The plate on top of our inner mast joins everything that lifts. Datum: the truck's middle and the line through both plungers; x points toward the forks.

The 35 mm plungers push up from below at y = ±372 mm, 15.6 kN each and 19.2 at peak, each held by an M12 screw from above. Chain pulleys hang below at x = -31, y = ±195 and pull down 14.8 kN each. A rib, 20 mm thick and 80 deep, is welded underneath from x = -102 to -82 and runs from side to side.

A cable pulley, 96 mm across and 16 wide, stands upright at x = -28, y = -155. It dips to 4 mm above the plate's underside, and its cable drops straight down; its bracket is welded on top at y = -172. A measuring wire ends under the plate at x = -115, y = 280. A scanner bracket takes two M6 screws at x = -91, y = ±45.

Stay behind x = 80, where the backrest passes, and within y = ±430. 100 a year.

The load runs from plunger to chain on each side: 15.6 kN × 177 mm = 2.76 kN·m. In 25 mm S355 the ear is 132 mm wide at the chain, so alone it would see 2.76 × 10⁶ / 13,750 = 201 MPa. The rib below brings that down and carries the moment across the truck.

So the middle needs hardly any plate. Between y = ±165 mm only a 22 mm strip remains on top of the rib. The bay in front of it lets the cable pulley dip in and the cable drop through. In plan the plate is a U, laser-cut in one piece and the same on both sides but for the measuring wire's thread.

Behind each ear a lobe runs back to x = -132, and one of them lies over the measuring wire's end. A plain lobe would have nothing to hold the wire, so this one has an M6 thread right through at x = -115, y = 280, for an eye screw from below that takes the wire's end. The M12 holes are countersunk, so the top stays flat. The scanner bracket's two M6 threads sit in the middle of the strip. Outer corners have radii of 24 and 30 mm, since the ears travel up and down at the truck's sides.

CAD program (build123d, mm):

```python
"""Mast head. Its ears carry pulleys and plungers; between them it is only the rib's top flange, behind the cable pulley.
Here the line through the plungers is at x = -118, and z = 0 is the plate's underside."""

import functools
from build123d import *

SIDES = (-1, 1)
CLEAR = {3: 3.4, 4: 4.5, 5: 5.5, 6: 6.6, 8: 9, 10: 11, 12: 13.5, 16: 17.5}  # ISO 273 medium
HALF_W = 400
OUTER_X = -118
HEAD_T, HEAD_X_SPAN, HEAD_BAY = 25, (-220, -88), (-198, 165)  # the bay for the cable pulley: its back and half width
CYLINDER_Y = 372


def mid(pair):
    return (pair[0] + pair[1]) / 2


def facing(at, way):
    """A place whose z points along way."""
    return Plane(origin=at, z_dir=way).location


def outline(*corners):
    """A face through corners (u, v) or (u, v, radius)."""
    with BuildSketch() as sketch:
        with BuildLine():
            Polyline(*[c[:2] for c in corners], close=True)
        make_face()
        for c in corners:
            if len(c) > 2 and c[2]:
                fillet(sketch.vertices().sort_by_distance((c[0], c[1], 0))[0], c[2])
    face = sketch.sketch.face()
    return face if face.normal_at().Z > 0 else -face


def revolved(profile, chamfers=()):
    """A body of revolution about z from its half section (r, z); chamfers: (r, z, size) at its corners."""
    with BuildPart() as part:
        with BuildSketch(Plane.XZ) as section:
            with BuildLine():
                Polyline(*profile, close=True)
            make_face()
            for r, z, size in chamfers:
                chamfer(section.vertices().sort_by_distance((r, z, 0))[0], size)
        revolve(axis=Axis.Z)
    return part.part


@functools.cache
def sunk(d, depth):
    """A clearance hole down from z = 0, countersunk for ISO 10642."""
    r, head = CLEAR[d] / 2, 1.12 * d
    return revolved([(0, 0), (head, 0), (r, r - head), (r, -depth), (0, -depth)])


def holes(d, points):
    """Round holes in the sketch at hand."""
    with Locations(*points):
        Circle(d / 2, mode=Mode.SUBTRACT)


def cut(shape, places=(Location(),)):
    """Takes shape out of the part at hand, at each place."""
    add([place * shape for place in places], mode=Mode.SUBTRACT)


def level(points, z, up=1):
    return [facing((x, y, z), (0, 0, up)) for x, y in points]


LANE_SCREWS = [(mid((HEAD_X_SPAN[0], HEAD_BAY[0])), s * 45) for s in SIDES]
WIRE_EYE = (OUTER_X - 115, 280)  # M6, for the eye screw that holds the measuring wire

(rear, front), (back, bay) = HEAD_X_SPAN, HEAD_BAY
half = [(back, bay, 12), (front, bay, 8), (front, HALF_W - 2, 24), (-175, HALF_W - 2, 30), (-250, 325, 20), (-250, 262, 12), (rear, 235, 20)]
with BuildPart() as head:
    with BuildSketch():
        add(outline(*half, *[(c[0], -c[1], *c[2:]) for c in half[::-1]]))
        holes(6, [*LANE_SCREWS, WIRE_EYE])
    extrude(amount=HEAD_T)
    cut(sunk(12, HEAD_T), level([(OUTER_X, s * CYLINDER_Y) for s in SIDES], HEAD_T))

result = head.part
```
